Behind a robot's wire feeder, supply lines meet the feeder's wiring and gas valve. This piece carries and covers those joints. Datums: the deck's top, its rear edge and the welding wire's line.

- Deck: reaches 76 mm to the near side and 44 mm to the far side. Its near rear corner is cut away by 30 mm to clear a moving arm. Three M4 screws stand 10 mm ahead of the rear edge, 38 and 18 mm near and 36 mm far.
- Wire conduit: straight through, 67 mm up, in grommets for 16 mm holes.
- Terminal strip: 54 × 22 × 20 mm, screws 44 mm apart, wired from the near side.
- Gas valve: hangs on a 12 mm bulkhead thread, 62 mm near and 29 mm up.
- Welding lead: runs along the deck, between 8 mm near and 28 mm far.
- Spatter from above and behind; 1,500 a year.

One steel strip, 3 mm thick and as wide as the deck, is bent three times into a foot, a front wall, a roof and a rear leg. The front wall is stiff enough to hang the valve on. Roof and rear leg keep spatter off the terminals, while the near side stays open for a screwdriver.

The legs stand 40 mm apart inside. The terminal strip, screwed to the rear leg, takes 20 mm and leaves 20 mm for wires. The rear leg ends 45 mm above the deck, so the supply lines come in under it.

Holes of 16 mm in both legs guide the wire conduit, and another in the front wall passes the feeder's leads. An opening 36 mm wide and 25 mm high lets the welding lead through at deck level. The near corner is notched to match the deck, 15 mm up, to clear the moving arm.

The part in CadQuery (millimetres):

```python
"""Terminal shield.

x points forward, y to the far side and z up. The deck's top lies at z = 141, its rear edge at x = -263 and the welding wire at y = 0.
"""

import math
import cadquery as cq

CLEAR = {3: 3.4, 4: 4.5, 5: 5.5, 6: 6.6, 8: 9, 10: 11, 12: 13.5, 16: 18}  # ISO 273
RAIL_TOP = 129
SPACER_HIGH = 7
DECK_THICK = 5
DECK_SIDES = (-76, 44)
DECK_BACK = -263
DECK_TOP = RAIL_TOP + SPACER_HIGH + DECK_THICK
DECK_NOTCH, SHIELD_NOTCH = [(-175, DECK_SIDES[0]), (-205, -46)], 156  # the near rear corner clears the moving arm until that is 5 degrees past its range
WIRE_HEIGHT = 208
SHIELD_THICK, SHIELD_SIDES, SHIELD_FRONT, SHIELD_BACK, SHIELD_TOP, SHIELD_END = 3, DECK_SIDES, -236, -282, 264, 186
SHIELD_SCREWS = [(-253, y) for y in (-38, -18, 36)]
SHIELD_ARCH = (-8, 28, 166)  # sides and top of the opening for the welding lead
VALVE_AT, VALVE_HOLE, STRIP_AT, STRIP_SCREWS = (-62, 170), 12.5, (-34, 222), 44
LEAD_HOLE, LEAD_HOLE_D = (-36, 240), 16


def along(corners):
    """Picks the edges that run through the given (x, z) corners."""
    return lambda e: any(math.hypot(e.Center().x - x, e.Center().z - z) < 0.01 for x, z in corners)


def opening(y0, y1, top):
    """A block that clears the foot and the front between two sides, up to a height."""
    return cq.Workplane("XY", origin=(DECK_BACK, y0, DECK_TOP)).box(
        SHIELD_FRONT - DECK_BACK, y1 - y0, top - DECK_TOP, centered=False
    )


OUTER_BENDS = [(SHIELD_FRONT, DECK_TOP), (SHIELD_FRONT, SHIELD_TOP), (SHIELD_BACK, SHIELD_TOP)]
INNER_BENDS = [
    (SHIELD_BACK + SHIELD_THICK, SHIELD_TOP - SHIELD_THICK),
    (SHIELD_FRONT - SHIELD_THICK, SHIELD_TOP - SHIELD_THICK),
    (SHIELD_FRONT - SHIELD_THICK, DECK_TOP + SHIELD_THICK),
]
SHIELD_LINE = [
    (DECK_BACK, DECK_TOP),
    *OUTER_BENDS,
    (SHIELD_BACK, SHIELD_END),
    (SHIELD_BACK + SHIELD_THICK, SHIELD_END),
    *INNER_BENDS,
    (DECK_BACK, DECK_TOP + SHIELD_THICK),
]
STRIP_HOLES = [(STRIP_AT[0], STRIP_AT[1] + side * STRIP_SCREWS / 2) for side in (-1, 1)]

# bent sheet, with bends whose inner radius is the thickness
shield = (
    cq.Workplane("XZ", origin=(0, SHIELD_SIDES[1], 0))
    .polyline(SHIELD_LINE)
    .close()
    .extrude(SHIELD_SIDES[1] - SHIELD_SIDES[0])
)
shield = shield.edges("|Y").filter(along(INNER_BENDS)).fillet(SHIELD_THICK)
shield = shield.edges("|Y").filter(along(OUTER_BENDS)).fillet(2 * SHIELD_THICK)

shield = shield.cut(opening(SHIELD_SIDES[0], DECK_NOTCH[1][1], SHIELD_NOTCH))
shield = shield.cut(opening(*SHIELD_ARCH))

foot = cq.Workplane("XY", origin=(0, 0, DECK_TOP + SHIELD_THICK))
front = cq.Workplane("YZ", origin=(SHIELD_FRONT, 0, 0))
back = cq.Workplane("YZ", origin=(SHIELD_BACK + SHIELD_THICK, 0, 0))
wire = (0, WIRE_HEIGHT)

shield = (
    shield
    # foot screws
    .copyWorkplane(foot).pushPoints(SHIELD_SCREWS).hole(CLEAR[4], SHIELD_THICK)
    # gas fitting
    .copyWorkplane(front).pushPoints([VALVE_AT]).hole(VALVE_HOLE, SHIELD_THICK)
    # leads and wire conduit
    .copyWorkplane(front).pushPoints([LEAD_HOLE, wire]).hole(LEAD_HOLE_D, SHIELD_THICK)
    .copyWorkplane(back).pushPoints([wire]).hole(LEAD_HOLE_D, SHIELD_THICK)
    # terminal strip
    .copyWorkplane(back).pushPoints(STRIP_HOLES).hole(CLEAR[4], SHIELD_THICK)
)

result = shield
```
